A quadcopter carries its battery on a plate above the electronics. Measured in mm from the frame's centre, tail toward +x:

- The plate rests at one level on six M3-threaded supports: two side plates, 4.6 thick, at (-24.3, ±12.3), and posts 5 across at (24.3, ±14.3) and (74.4, ±12.2).
- Ahead of x = -29 the side plates rise above this level, with a 1.6 fillet at the step.
- Propeller discs come to 27 from the centreline.
- The battery weighs 250 g and presses with 23 N at full thrust. It may sit anywhere between the supports. A 2 mm rubber pad, glued on the plate, keeps it off the screw heads.
- The battery lead needs an anchor for a cable tie behind the battery, near x = 57.
- Low weight matters, since the plate sits high on the aircraft.

Plan for 1,500 plates a year.

The job is a light bridge over spans of about 50 mm. I rout it from 3 mm phenolic laminate, with six 3.2 mm holes.

Weight comes out through triangular and four-sided windows on both sides of a centre spine, and through two long slots in the side rails. The narrowest place is near x = 3, where about 12 mm of material is left across the plate. With the whole 23 N there, on the 48.6 mm span, the moment is about 275 N mm and the stress 275 / (12 x 9 / 6) = 15 MPa. That is low for this sheet.

The front edge stops at x = -27.5, behind the step's fillet. The plate is at most about 36 mm wide, clear of the discs. A slot 14 x 2.6 along the centreline at x = 57 takes the cable tie. Window corners have a 1 mm radius, for a 2 mm cutter.

The part in CadQuery (millimetres):

```python
"""Top plate."""

import cadquery as cq

PLATE_T = 3
M3_CLEAR = 3.2
POST_X = 24.3  # the side plates' screws ahead of the centre, the middle posts behind it
POST_Y = 14.3
TAIL_POST = (74.4, 12.2)
CAMERA_W = 20  # between the side plates
CHEEK_T = 4.6
CHEEK_Y = (CAMERA_W + CHEEK_T) / 2
TOP_FRONT_X = -27.5
TOP_OUTLINE = [(TOP_FRONT_X, 15.3, 2.5), (-16, 16.8, 20), (20, 16.8, 4), (25.5, 18.4, 3), (29, 15.5, 3), (64.5, 13.6, 8),
               (72, 16.4, 5), (78.6, 16.2, 3.5), (78.6, 8.5, 3), (71.5, 6.5, 3)]
TOP_NOTCH = [(-16.5, 2.4), (-3, 2.4), (-16.5, 11.5)]
TOP_WINDOWS = [[(-4, 9.3), (3, 1), (10, 9.3)], [(12, 2.4), (25, 2.4), (16.5, 10.8)],
               [(31.5, 2.8), (48, 2.8), (50.8, 8.3), (28.5, 8.3)]]
WINDOW_R = 1
TIE_SLOT_X, TIE_SLOT = 57, (14, 2.6)  # for a cable tie round the battery lead
RAIL_SLOT_AT, RAIL_SLOT = (3, 13.1), (31, 3)  # lightens the rails under the pad


def mirrored(corners):
    return [(x, -y, r) for x, y, r in reversed(corners)]


def whole(half):
    return half + mirrored(half)


def pair(x, y):
    return [(x, y), (x, -y)]


MIDDLE_POSTS = pair(POST_X, POST_Y)
TAIL_POSTS = pair(*TAIL_POST)
TOP_SCREWS = pair(-POST_X, CHEEK_Y) + MIDDLE_POSTS + TAIL_POSTS

outline = whole(TOP_OUTLINE)
plate = cq.Workplane("XY").polyline([(x, y) for x, y, r in outline]).close().extrude(PLATE_T)
for x, y, r in outline:
    plate = plate.edges(cq.selectors.NearestToPointSelector((x, y, PLATE_T / 2))).fillet(r)

for corners in [TOP_NOTCH, *TOP_WINDOWS]:
    window = cq.Workplane("XY").polyline(corners).close().extrude(PLATE_T).edges("|Z").fillet(WINDOW_R)
    plate = plate.cut(window).cut(window.mirror("XZ"))

result = (
    plate.faces(">Z").workplane(origin=(0, 0, PLATE_T))
    .pushPoints([(TIE_SLOT_X, 0)]).slot2D(*TIE_SLOT).cutThruAll()
    .pushPoints(pair(*RAIL_SLOT_AT)).slot2D(*RAIL_SLOT).cutThruAll()
    .pushPoints(TOP_SCREWS).hole(M3_CLEAR)
)
```
